Design the housing of an 8 bar rack-and-pinion air actuator. Datum: where the cylinder's axis crosses the upright pinion's.

- Pistons: 48 mm bore; guide rings reach 57 mm each way.
- End caps: M5 screws on a 52 mm square; O-ring track 58.2 to 62.6 mm.
- Pinion: 29.5 mm journal in a 30 mm bore, sealed 30.5 to 33.2 below. Its 14 mm shaft runs in a 16 x 5 mm press-in bush from 24.2 up, where a 20 mm spacer also bears. Thrust washer at 32.5 up, over a 14 x 1.8 O-ring.
- Stops: two M6 screws from the right, 13.7 up, 13 either side, sealed by 5 x 2 O-rings.
- Valve below: 35 x 3 mm recess, four M6 on 50 mm.
- Top: M5 on 80 x 30 mm.
- Left: solenoid valve, G1/8 ports 24 mm apart, two diagonal M5 on 24 x 32 mm, M5 coding holes. One port feeds between the pistons, the other both ends.

Light and corrosion-proof; 3,000 yearly.

One extruded section can hold nearly every lengthwise passage: the cylinder, four cap-screw holes and a 3 mm gallery. The gallery links both end chambers, so no pipe is needed between them. I use 6063-T6, sawn to 118 mm, machined, honed and anodised.

The section is 65 mm square, which leaves 8.5 mm of wall at the thinnest sides and 1.9 mm between gallery and bore. On the left a pad stands 6 mm proud to give the ports depth. One port is drilled straight into the cylinder. The other is undercut at its floor to reach the gallery.

Underneath, a 34.9 x 2.5 mm spigot, milled out of extra depth in the extruded bar, centres the actuator in the valve's recess. The upper bush is pressed in from inside, through the 30 mm lower bore.

The cylinder, the lower bore and the upper O-ring's seat have 30° lead-ins so that the rubber is not cut. The stop holes are counterbored 1.8 mm deep for their seals.

CAD program (FreeCAD, mm):

```python
"""Housing."""

import math

import FreeCAD as App
import Part
from FreeCAD import Vector

MOUNT_PCD = 50
SPIGOT_D = 35
SPIGOT_H = 3
SIDE, CORNER, HALF_L = 32.5, 6, 59
CYL_D, CYL_LEAD, LOWER_LEAD, UPPER_LEAD, LEAD_ANGLE = 48, 0.7, 0.5, 0.3, 30  # the bore, and lead-ins for O-rings and bush
PILOT_D, PILOT_H = SPIGOT_D - 0.1, SPIGOT_H - 0.5  # ISO 5211 F05 spigot, which centres the actuator on the valve
PAD_X, PAD_HALF_H, PAD_HALF_L, PAD_BLEND = -38.5, 23, 48.5, 2.3
PORT_Y, PAD_HOLE_Z = 12, 16  # NAMUR, VDI/VDE 3845: 24 x 32
PAD_HOLES = [(PORT_Y, PAD_HOLE_Z), (0, PAD_HOLE_Z), (0, -PAD_HOLE_Z), (-PORT_Y, -PAD_HOLE_Z)]  # two fixing holes, two for the coding pin
PORT_D = 9.73
PORT_CORE = 8.8
PORT_THREAD_L = 8.5
PORT_SINK = 10.8
PORT_A_DEPTH, PORT_B_DEPTH, AIR_D = 10, 12.7, 3
GALLERY = (-26.5, 7)  # joins both end chambers
LINK_D, LINK_W, LINK_RISE = 8.5, 2.5, 2.7  # undercut from port B into the gallery
TOP_HOLES = (30, 80)  # VDI/VDE 3845 bracket
M5_HOLE, M6_HOLE = (5, 4.2, 8, 9.5), (6, 5, 10.5, 12)  # thread, core, thread depth, drilled depth
TAP_SINK = 0.3
CAP_SCREW_XY = 26
CAP_THREAD_L = 15
LOWER_BORE, UPPER_BORE, SPOT_D, SPOT_Z = 30, 14.5, 21, 24.2
SLEEVE_D, SLEEVE_L = 16, 5
SLEEVE_TOP = SPOT_Z + SLEEVE_L + 0.1
UPPER_SEAL_D, UPPER_SEAL_H = 16.9, 2.2  # the O-ring's seat under the thrust washer
STOP_Y = 13
STOP_Z = 13.7
STOP_SEAL_D = 9.4
STOP_SEAL_H = 1.8
X, Y, Z = Vector(1, 0, 0), Vector(0, 1, 0), Vector(0, 0, 1)


def lean(degrees):
    return math.tan(math.radians(degrees))


def drilled(d, depth):
    """The room that a 118 degree drill leaves, from z = 0 downward."""
    points = [(0, 0), (0, -depth - 0.3 * d), (d / 2, -depth), (d / 2, 0), (0, 0)]
    profile = Part.Face(Part.makePolygon([Vector(x, 0, z) for x, z in points]))
    return profile.revolve(Vector(0, 0, 0), Z, 360)


def mouth(d, size, angle=45):
    """The chamfer of a hole that runs from z = 0 downward."""
    height = (size + 0.1) / lean(angle)
    return Part.makeCone(d / 2 - 0.1, d / 2 + size, height, Vector(0, 0, -height))


def tapped(thread, core, thread_depth, depth):
    bore = Part.makeCylinder(thread / 2, thread_depth, Vector(0, 0, -thread_depth))
    return drilled(core, depth).multiFuse([bore, mouth(thread, TAP_SINK)]).removeSplitter()


def placed(hole, point, outward):
    """Moves a hole's mouth to the point of a face that looks outward."""
    return hole.transformed(App.Placement(point, App.Rotation(Z, outward)).toMatrix())


def lengthwise(shape):
    """The edges that run along the housing, each with its x and z."""
    return [(e, e.CenterOfMass.x, e.CenterOfMass.z) for e in shape.Edges if abs(e.CenterOfMass.y) < 0.01]


def housing_section():
    """The extruded profile, without its holes."""
    flat = SIDE - CORNER
    upper = [(SIDE, flat), (flat, SIDE), (-flat, SIDE), (-SIDE, flat), (-SIDE, PAD_HALF_H), (PAD_X, PAD_HALF_H)]
    points = upper + [(x, -z) for x, z in reversed(upper)]
    outline = Part.makePolygon([Vector(x, -HALF_L, z) for x, z in points + points[:1]])
    body = Part.Face(outline).extrude(Vector(0, 2 * HALF_L, 0))
    body = body.makeFillet(2, [e for e, x, z in lengthwise(body) if abs(z) > PAD_HALF_H + 0.01])
    body = body.makeFillet(1, [e for e, x, z in lengthwise(body) if x < PAD_X + 0.01])
    return body.makeFillet(0.5, [e for e, x, z in lengthwise(body) if abs(x + SIDE) < 0.01 and abs(z) < PAD_HALF_H + 0.01])


housing = housing_section()
for s in (-1, 1):  # the pad ends short of the caps
    gap = HALF_L - PAD_HALF_L
    relief = Part.makeBox(10, 2 * gap, 2 * SIDE, Vector(-SIDE - 10, s * HALF_L - gap, -SIDE))
    relief = relief.makeFillet(PAD_BLEND, [e for e in relief.Edges if abs(e.CenterOfMass.z) < 0.01])
    housing = housing.cut(relief)
housing = housing.fuse(Part.makeCylinder(PILOT_D / 2, PILOT_H, Vector(0, 0, -SIDE - PILOT_H))).removeSplitter()

# bore, gallery and cap screws
cuts = [
    Part.makeCylinder(CYL_D / 2, 2 * HALF_L, Vector(0, -HALF_L, 0), Y),
    Part.makeCylinder(AIR_D / 2, 2 * HALF_L, Vector(GALLERY[0], -HALF_L, GALLERY[1]), Y),
]
for x in (-CAP_SCREW_XY, CAP_SCREW_XY):
    for z in (-CAP_SCREW_XY, CAP_SCREW_XY):
        cuts.append(Part.makeCylinder(M5_HOLE[1] / 2, 2 * HALF_L, Vector(x, -HALF_L, z), Y))
        for s in (-1, 1):
            cuts.append(Part.makeCylinder(M5_HOLE[0] / 2, CAP_THREAD_L, Vector(x, s * HALF_L, z), Y * -s))
for s in (-1, 1):
    cuts.append(placed(mouth(CYL_D, CYL_LEAD, LEAD_ANGLE), Vector(0, s * HALF_L, 0), Y * s))

# pad
for y, z in PAD_HOLES:
    cuts.append(placed(tapped(*M5_HOLE), Vector(PAD_X, y, z), -X))
for y, depth in ((-PORT_Y, PORT_A_DEPTH), (PORT_Y, PORT_B_DEPTH)):
    port = Vector(PAD_X, y, 0)
    cuts.append(Part.makeCylinder(PORT_D / 2, PORT_THREAD_L, port, X))
    cuts.append(placed(mouth(PORT_D, (PORT_SINK - PORT_D) / 2), port, -X))
    cuts.append(Part.makeCylinder(PORT_CORE / 2, depth, port, X))
# A feeds the room between the pistons
cuts.append(Part.makeCylinder(AIR_D / 2, -PAD_X, Vector(PAD_X, -PORT_Y, 0), X))
# B feeds the gallery
link_x, r = PAD_X + PORT_B_DEPTH, LINK_D / 2
a, b = Vector(link_x, PORT_Y - r, 0), Vector(link_x, PORT_Y + r, 0)
c, d = b + Z * LINK_RISE, a + Z * LINK_RISE
slot = Part.Wire([
    Part.Arc(a, Vector(link_x, PORT_Y, -r), b).toShape(),
    Part.LineSegment(b, c).toShape(),
    Part.Arc(c, Vector(link_x, PORT_Y, LINK_RISE + r), d).toShape(),
    Part.LineSegment(d, a).toShape(),
])
cuts.append(Part.Face(slot).extrude(Vector(-LINK_W, 0, 0)))

# shaft
cuts.append(Part.makeCylinder(LOWER_BORE / 2, SIDE + PILOT_H, Vector(0, 0, -SIDE - PILOT_H)))
for d, z in ((SPOT_D, SPOT_Z), (SLEEVE_D, SLEEVE_TOP), (UPPER_BORE, SIDE)):
    cuts.append(Part.makeCylinder(d / 2, z))
for d, lead, z in ((LOWER_BORE, LOWER_LEAD, -SIDE - PILOT_H), (SLEEVE_D, UPPER_LEAD, SPOT_Z)):
    cuts.append(placed(mouth(d, lead, LEAD_ANGLE), Vector(0, 0, z), -Z))

# valve side
for angle in (45, 135, 225, 315):
    x = MOUNT_PCD / 2 * math.cos(math.radians(angle))
    y = MOUNT_PCD / 2 * math.sin(math.radians(angle))
    cuts.append(placed(tapped(*M6_HOLE), Vector(x, y, -SIDE), -Z))

# top
cuts.append(Part.makeCylinder(UPPER_SEAL_D / 2, UPPER_SEAL_H, Vector(0, 0, SIDE - UPPER_SEAL_H)))
cuts.append(placed(mouth(UPPER_SEAL_D, UPPER_LEAD, LEAD_ANGLE), Vector(0, 0, SIDE), Z))
for x in (-TOP_HOLES[0] / 2, TOP_HOLES[0] / 2):
    for y in (-TOP_HOLES[1] / 2, TOP_HOLES[1] / 2):
        cuts.append(placed(tapped(*M5_HOLE), Vector(x, y, SIDE), Z))

# stop screws
for y in (-STOP_Y, STOP_Y):
    cuts.append(Part.makeCylinder(M6_HOLE[0] / 2, 18, Vector(SIDE, y, STOP_Z), -X))
    cuts.append(Part.makeCylinder(STOP_SEAL_D / 2, STOP_SEAL_H, Vector(SIDE, y, STOP_Z), -X))

for tool in cuts:
    housing = housing.cut(tool)

result = housing.removeSplitter()
Part.show(result)
```
